- Rear cover of the right upper arm of a humanoid robot.
- Datum: shoulder centre; x outward to the robot's right, y rearward, z up.
- Upper arm link: rear face at y = 32, with M3 threads at x = 21, z = −170 and −215.
- Front cover: parted from this one at y = 14, with screw bosses at (x, z) = (−8, −152) and (−12, −222).
- Elbow cover: 72 mm across, axis along x at y = 4, z = −285.
- Above, a fixed sleeve ends at z = −118 while the arm turns ±90° beneath it. Below, the forearm's rear cover starts at z = −277 with the arm straight.
- Screws may be entered only from behind.
- Carries no load but knocks; 20 needed a year.

This shell fills the space between two moving joints, so its ends come first. It runs from z = −119 to −272, which leaves 1 mm under the sleeve and 5 mm above the forearm. A cut of 37.6 mm radius keeps it 1.6 mm off the elbow cover.

The skin swells to y = 52. That clears the link's rear face and gives room for screw posts: sunk tubes 9.5 mm across, with a 2.5 mm floor under each head. Two posts hold the shell to the link. Two more pull the front cover against it, so one side of the arm carries all the screws and the front stays plain.

It is printed in PA12 with a 2.5 mm wall and painted. Posts that run straight back need no sliding cores in a printed piece, and the curved outside costs no extra work. The posts differ in length with the skin, but all take their screws along y.

CAD program (FreeCAD, mm):

```python
"""Right triceps shell. Drawn as the left one with x outward, then mirrored: in the result x points inward, to the robot's left, so the brief's x = 21 lies at x = -21."""

import math
import FreeCAD as App
import Part
from FreeCAD import Vector

ELBOW = Vector(0, 4, -285)  # from the shoulder
WALL = 2.5  # printed covers
ARM_ROWS = [(-283, -38, 38, 0, 44, 2.8), (-250, -41, 36, -8, 48, 2.9), (-215, -44, 36, -23, 52, 2.8), (-180, -48, 38, -37, 52, 2.5), (-158, -48, 39, -40, 47, 2.4),
            (-138, -47, 38, -40, 39, 2.25), (-119, -45, 38, -39, 38, 2.25)]
MEDIUM_D = 66
ARM_MID = 14
ARM_TIES = [(-8, -152), (-12, -222)]
ARM_ANCHORS = [(21, -170, 32), (21, -215, 32)]
POST_D, POST_FLOOR, HEAD_ROOM, M3_CLEAR = 9.5, 2.5, 6.4, 3.4
BARREL_WALL, BARREL_GAP = 2.5, 1.6
FAR = 200  # beyond any cover


def spread(rows, count):
    """Rows at even steps, on curves that pass through the given ones and never overshoot them."""
    steps = [math.hypot(b[0] - a[0], max(abs(v - u) for u, v in zip(a[1:5], b[1:5]))) for a, b in zip(rows, rows[1:])]
    rates = [[(v - u) / h for u, v in zip(a, b)] for a, b, h in zip(rows, rows[1:], steps)]
    slopes = [rates[0], *([2 * p * q / (p + q) if p * q > 0 else 0 for p, q in zip(a, b)] for a, b in zip(rates, rates[1:])), rates[-1]]
    out = []
    for i in range(count):
        s, k = i * sum(steps) / (count - 1), 0
        while k < len(steps) - 1 and s > steps[k]:
            s, k = s - steps[k], k + 1
        t, h = s / steps[k], steps[k]
        out.append([(1 + 2 * t) * (1 - t) ** 2 * a + t * (1 - t) ** 2 * h * p + t * t * (3 - 2 * t) * b + t * t * (t - 1) * h * q
                    for a, b, p, q in zip(rows[k], rows[k + 1], slopes[k], slopes[k + 1])])
    return out


def spline(points, start, end):
    """A cubic spline through points at parameters 0, 1, 2..., with the given derivatives at its ends."""
    last = len(points) - 1
    factors, slopes = [0.0], [start]
    for i in range(1, last):
        factors.append(1 / (4 - factors[-1]))
        slopes.append(((points[i + 1] - points[i - 1]) * 3 - slopes[-1]) * factors[-1])
    slopes.append(end)
    for i in range(last - 1, 0, -1):
        slopes[i] = slopes[i] - slopes[i + 1] * factors[i]
    before = [p - m * (1 / 3) for p, m in zip(points, slopes)]
    after = [p + m * (1 / 3) for p, m in zip(points, slopes)]
    poles = [points[0], after[0]] + [after[i] * 2 - before[i + 1] for i in range(1, last)] + [before[last], points[last]]
    curve = Part.BSplineCurve()
    curve.buildFromPolesMultsKnots(poles, [4] + [1] * (last - 1) + [4], [float(i) for i in range(last + 1)], False, 3)
    return curve.toShape()


def point(row, turn):
    z, x0, x1, y0, y1, n = row
    c, s = math.cos(turn), math.sin(turn)
    r = (abs(c) ** n + abs(s) ** n) ** (-1 / n)
    return Vector((x0 + x1) / 2 + (x1 - x0) / 2 * r * c, ARM_MID + (y1 - ARM_MID) * r * s, z)


def section(rows, i, depth):
    """Rear half of section i, depth under the skin. Deeper ones run further past the parting."""
    last = len(rows) - 1
    row, before, after = rows[i], rows[max(i - 1, 0)], rows[min(i + 1, last)]
    points = []
    for t in [math.radians(a) for a in range(0, 181, 18)]:
        round_it = point(row, t + 0.02) - point(row, t - 0.02) if 0 < t < 3.14 else Vector(0, math.cos(t), 0)
        normal = round_it.cross(point(after, t) - point(before, t))
        normal.normalize()
        points.append(point(row, t) - normal * depth)
    if i in (0, last):
        way = 1 if i else -1
        for p in points:
            p.z = row[0] + way * depth / 2
    for k in (0, -1):
        points[k].y = ARM_MID - depth / 5
    start = Vector(0, (points[0] - points[1]).Length, 0)
    end = Vector(0, -(points[-1] - points[-2]).Length, 0)
    return Part.Wire([spline(points, start, end), Part.makeLine(points[-1], points[0])])


def half_form(depth=0):
    """The rear half of the body, depth under the skin. Deeper ones run further past the open ends and the parting."""
    rows = spread(ARM_ROWS, 12)
    return Part.makeLoft([section(rows, i, depth) for i in range(len(rows))], True, False, False, 8)


def rod(d, start, end, x, z):
    """A cylinder along y, with its centre at (x, z)."""
    return Part.makeCylinder(d / 2, end - start, Vector(x, start, z), Vector(0, 1, 0))


def screw_holes(x, z, floor):
    """The holes of a sunk tube that takes a screw down to the face at floor."""
    seat = floor + POST_FLOOR
    return [rod(HEAD_ROOM, seat, FAR, x, z), rod(M3_CLEAR, floor - 1, seat, x, z)]


def make_left_triceps_shell():
    posts = [rod(POST_D, ARM_MID - 2, FAR, x, z) for x, z in ARM_TIES]
    posts += [rod(POST_D, floor, FAR, x, z) for x, z, floor in ARM_ANCHORS]
    holes = []
    for x, z, floor in [(x, z, ARM_MID) for x, z in ARM_TIES] + ARM_ANCHORS:
        holes += screw_holes(x, z, floor)

    shell = half_form().cut(half_form(WALL).cut(posts))
    shell = shell.cut(holes)

    barrel_d = MEDIUM_D + 2 * (0.5 + BARREL_WALL + BARREL_GAP)
    barrel_room = Part.makeCylinder(barrel_d / 2, 2 * FAR, Vector(-FAR, ELBOW.y, ELBOW.z), Vector(1, 0, 0))
    shell = shell.cut(barrel_room)
    shell = shell.cut(Part.makeBox(2 * FAR, 2 * FAR, 28, Vector(-FAR, -FAR, -300)))
    return shell.removeSplitter()


piece = make_left_triceps_shell()

result = piece.mirror(Vector(0, 0, 0), Vector(1, 0, 0))
Part.show(result)
```
